In a pipetting robot, each steel needle hangs from a vertical lift rod. The needle senses liquid by its electrical capacitance, so the part between needle and rod must insulate.

Datum: the rod's lower end face, on its axis.
- Rod: 10 mm square aluminium, with an M6 thread 12 mm deep.
- A 1.6 mm plastic tube comes down through the rod. Its flanged end must be squeezed by the needle's nut, which has a 1/4-28 thread and a head 9 mm across, and needs a port 9.7 mm deep.
- At the top of the stroke this part stops the lift against a guide whose slot is 10.4 mm wide. The motor can pull with 29 N.
- The needle's top must sit 12.3 mm below the datum.
- Plasma, reagents and wash liquid; needles are changed by hand.
- 900 a year.

Acetal insulates, takes a clean thread and stands the wash liquid. Everything lies on one axis, so the part is turned from rod and drilled through last.

The upper end is an M6 stud, 11 mm long, with a relief that lets the shoulder seat squarely on the rod. The body is 14 mm across, wider than the 10.4 mm slot, so its shoulder is the lift's stop. The 29 N then pulls on the relief, 4.7 mm across with a 1.7 mm bore: 15 mm² and about 2 MPa.

The body is 22 mm long. A port 9.7 mm deep from below puts its floor 12.3 mm under the rod, where the tube's flange and the needle meet. The last 6 mm taper to 11 mm, which still leaves 2.3 mm of wall round the port's thread and gives fingers room at the nut.

The model, in build123d:

```python
"""Needle holder. Insulates the needle for level sensing. The tube passes through it and ends in a flange on the floor of a 1/4-28 port, where the needle's nut squeezes it."""

from build123d import *

X = Vector(1, 0, 0)
Y = Vector(0, 1, 0)
Z = Vector(0, 0, 1)
CUT = Mode.SUBTRACT
HOLDER_D = 14
HOLDER_L = 22
NEEDLE_D = 1.6
STUDS = {4: (9.5, 3.1, 1.5), 6: (11, 4.7, 2)}  # by thread: length, and diameter and width of the relief


def aim(at, z, x=None):
    """A place whose z axis points that way."""
    return Location(Plane(Vector(at), x_dir=x or (Y if abs(Vector(z).X) > 0.9 else X), z_dir=z))


def rounds(points, way, d, length, mode=Mode.ADD):
    """A cylinder from each point, running that way."""
    with Locations(*[aim(p, way) for p in points]):
        Cylinder(d / 2, length, align=(Align.CENTER, Align.CENTER, Align.MIN), mode=mode)


def drill(points, way, d, depth):
    rounds(points, way, d, depth, CUT)


def tapped(points, way, d, depth):
    """A thread, drawn plain at its full diameter, with its tap drill three pitches deeper."""
    drill(points, way, d, depth)
    drill(points, way, round(d - PITCH[d], 1), depth + 3 * PITCH[d])


def turned(*profile):
    """Revolves (diameter, z) corners about z."""
    with BuildSketch(Plane.XZ) as section:
        Polygon(*[(d / 2, z) for d, z in profile], align=None)
    revolve(section.sketch, Axis.Z)


PITCH = {3: 0.5, 4: 0.7, 5: 0.8, 6: 1, 6.35: 0.907, 8: 1.25, 10: 1.5, 12: 1.75}


def stud(d, z, way):
    """Profile of a stud with its relief, from a shoulder at z outward."""
    length, neck, relief = STUDS[d]
    return [(neck, z), (neck, z + way * relief), (d, z + way * relief), (d, z + way * (length - 0.5)), (d - 1, z + way * length)]


PORT, PORT_THREAD = 6.35, 7  # 1/4-28 fluid port; what screws into it seals on its floor

with BuildPart() as part:
    turned((NEEDLE_D + 0.1, STUDS[6][0]), (NEEDLE_D + 0.1, -HOLDER_L), (HOLDER_D - 3, -HOLDER_L), (HOLDER_D, 6 - HOLDER_L), (HOLDER_D, 0), *stud(6, 0, 1))
    tapped([Z * -HOLDER_L], Z, PORT, PORT_THREAD)

result = part.part
```
